A robot's shoulder shaft swings through 122°. We want one piece on it that trips a switch just past each end of the swing and then meets a rubber buffer.

Measure from the shaft's axis. The shaft is 7.98 mm in diameter. Two slotted optical switches stand 8° past the ends of the swing, as seen by the tripping side. Their slots are open toward the shaft, 10 mm wide along it and 24 mm from the axis at the bottom, with the beam at 20.5 mm. On the opposite side stand two buffers, 8 mm in diameter, centred 22 mm from the axis and 23° past the ends.

The switch should trip about 1° past the swing, and the buffer should be met before 2°. The drive and the arm's weight together can press with 1.5 N m. It must never slip on the shaft. Dry, indoors, one a year.

One lever with two ends does both jobs, so switch and buffer cannot drift apart. It is laser-cut from 8 mm mild steel, which leaves 1 mm each side in the switch slots.

The flag is 5 mm wide and 23 mm long. At the beam its edge leads its middle by asin(2.5/20.5) = 7°, so it trips 1° past the swing, with 1 mm left to the slot's bottom. The dog opposite is 8 mm wide and 25 mm long. It meets the rubber where 22 sin θ = 8, at 21.3°, or 1.7° past the swing.

The contact is about 20.5 mm from the axis, so 1.5 N m presses with 73 N. Where the dog leaves the 16 mm hub, that is 73 × 12.5 / 85 = 11 MPa.

The bore is reamed to 8 mm. A 3 mm pin through hub and shaft prevents slip, where a set screw might creep.

The model, in OpenSCAD:

```openscad
// Stop arm.

$fn = 96;

ROD = 8;
BEARING_BORE = 8;
STOP_HUB_D = 16;
FLAG_R = 23;
FLAG_WIDE = 5;
DOG_R = 25;
DOG_WIDE = 8;
PIN_D = 3;
eps = 0.01;

module rect(x0, x1, y0, y1, r) {
    translate([x0, y0])
        offset(r = r)
            offset(delta = -r)
                square([x1 - x0, y1 - y0]);
}

// For the stop arm's pin.
module cross_hole(d, angle, z) {
    translate([0, 0, z])
        rotate([0, 90, angle])
            cylinder(d = PIN_D, h = d + 2 * eps, center = true);
}

module lever() {
    difference() {
        linear_extrude(ROD) {
            circle(d = STOP_HUB_D);
            rect(0, FLAG_R, -FLAG_WIDE / 2, FLAG_WIDE / 2, r = 1);
            rect(-DOG_R, 0, -DOG_WIDE / 2, DOG_WIDE / 2, r = 1);
        }
        translate([0, 0, -eps])
            cylinder(d = BEARING_BORE, h = ROD + 2 * eps);
        cross_hole(STOP_HUB_D, 90, ROD / 2);
    }
}

lever();
```
